This ring is bolted to a robot arm, and a hand is clamped over it. Heights count from the arm's face.

- Arm: ISO 9409-1-25-4-M4, with a 16 mm recess, four M4 threads on a 25 mm circle at 0, 90, 180 and 270°, and a 4 mm dowel at 45° that stands 2.5 mm high. The screws go in from the hand's side.
- Hand: a 38 mm bore slips over the ring, and a flat web seats on it at 7 mm.
- Four M3 screw heads, 5.5 mm wide, hang 3 mm below that web at x = ±10 and y = ±7.75 mm, with x toward 0°. They reach out to a radius of 15.4 mm.
- Four M4 cone-point screws, 90°, come in radially at 0, 45, 135 and 180°, 3.7 mm high. Tightening them must pull the hand down onto its seat.
- Worst load: 40 N sideways, 200 mm up.
- Dry, indoors. 50 a year.

The surfaces that centre and seat the hand are round, so the ring is turned. Outside, rim and well come from one chucking. The ring is then turned round for the arm face and pilot, with its rim against the shoulder of bored soft jaws, which keeps the seat parallel to the arm. The outside is 37.96 mm, 0.04 mm under the hand's bore.

Inside is a 32.4 mm well on a 2.5 mm floor. An M4 head on that floor ends at 6.5 mm, half a millimetre under the web. The hanging M3 heads clear the floor and the dowel by 1.5 mm, the wall by 0.8 mm and the M4 heads by 1.9 mm.

The cone seats lie at 3.6 mm, 0.1 mm below the screws. Each cone therefore bears on the upper flank of its seat and draws the hand down. The wall is only 2.8 mm thick there and takes point loads from hard screws, which is why I use 7075 and not a softer aluminium. The 13 mm bore takes out weight.

The part in FreeCAD (millimetres):

```python
"""Wrist coupling. Is bolted to an ISO 9409-1-25-4-M4 tool flange from the hand's side; its rim is the hand's seat"""

import math
import FreeCAD as App
import Part
from FreeCAD import Vector

LEAD_IN = 0.3
BORE_LEAD = 0.5
NECK_D = 45
PILOT_D = 38
WEB_Z = 7
BOLT_CIRCLE = 25
TOOL_PILOT = (16, 1.5)
TOOL_DOWEL_D = 4
M4_CLEAR = 4.5
COUPLING_D, COUPLING_PILOT, COUPLING_H, COUPLING_FLOOR, COUPLING_WELL, COUPLING_BORE = PILOT_D - 0.04, TOOL_PILOT[0] - 0.02, WEB_Z, 2.5, 32.4, 13
SET_ANGLES = (0, 45, 135, 180)
SET_Z = 3.7
SET_L = 5
SET_POINT = 1
SET_PILOT = 1.5
SET_DRAW = 0.1

DOWN = Vector(0, 0, -1)


def turned(point, angle):
    """An (x, y) point turned anticlockwise about z, by degrees."""
    c, s = math.cos(math.radians(angle)), math.sin(math.radians(angle))
    return point[0] * c - point[1] * s, point[0] * s + point[1] * c


def turning(*points):
    """A solid of revolution about z from (radius, z) points."""
    outline = [Vector(r, 0, z) for r, z in points]
    face = Part.Face(Part.makePolygon(outline + outline[:1]))
    return face.revolve(Vector(0, 0, 0), Vector(0, 0, 1), 360)


def lead_in(place, d, lead=LEAD_IN):
    """At the mouth of a hole that goes into -z of a place."""
    return Part.makeCone(d / 2 + lead, d / 2, lead, Vector(0, 0, 0), DOWN).transformed(place.toMatrix())


BOLTS = [turned((BOLT_CIRCLE / 2, 0), 90 * k) for k in range(4)]
TOOL_DOWEL = turned((BOLT_CIRCLE / 2, 0), 45)
SET_SEATS = [App.Placement(Vector(0, 0, 0), App.Rotation(Vector(0, 0, 1), angle))
             * App.Placement(Vector(COUPLING_D / 2, 0, SET_Z - SET_DRAW), App.Rotation(Vector(0, 1, 0), 90))
             for angle in SET_ANGLES]
SET_SEAT_D = 2 * (SET_L - (NECK_D - COUPLING_D) / 2 + SET_POINT / 2 + SET_DRAW)

r, well, hole, pilot, low, c = COUPLING_D / 2, COUPLING_WELL / 2, COUPLING_BORE / 2, COUPLING_PILOT / 2, -TOOL_PILOT[1], BORE_LEAD
coupling = turning((hole, low), (pilot - LEAD_IN, low), (pilot, low + LEAD_IN), (pilot, 0), (r, 0), (r, COUPLING_H - c), (r - c, COUPLING_H), (well, COUPLING_H),
                   (well, COUPLING_FLOOR), (hole, COUPLING_FLOOR))
for spots, d in ((BOLTS, M4_CLEAR), ([TOOL_DOWEL], TOOL_DOWEL_D)):
    for x, y in spots:
        coupling = coupling.cut(Part.makeCylinder(d / 2, COUPLING_FLOOR, Vector(x, y, 0)))
coupling = coupling.cut(lead_in(App.Placement(Vector(*TOOL_DOWEL, 0), App.Rotation(Vector(1, 0, 0), 180)), TOOL_DOWEL_D))

# 90 degree countersinks, as deep as their radius
set_hole = Part.makeCylinder(SET_PILOT / 2, SET_L, Vector(0, 0, 0), DOWN).fuse(
    Part.makeCone(SET_SEAT_D / 2, 0, SET_SEAT_D / 2, Vector(0, 0, 0), DOWN))
for seat in SET_SEATS:
    coupling = coupling.cut(set_hole.transformed(seat.toMatrix()))

result = coupling.removeSplitter()
Part.show(result)
```
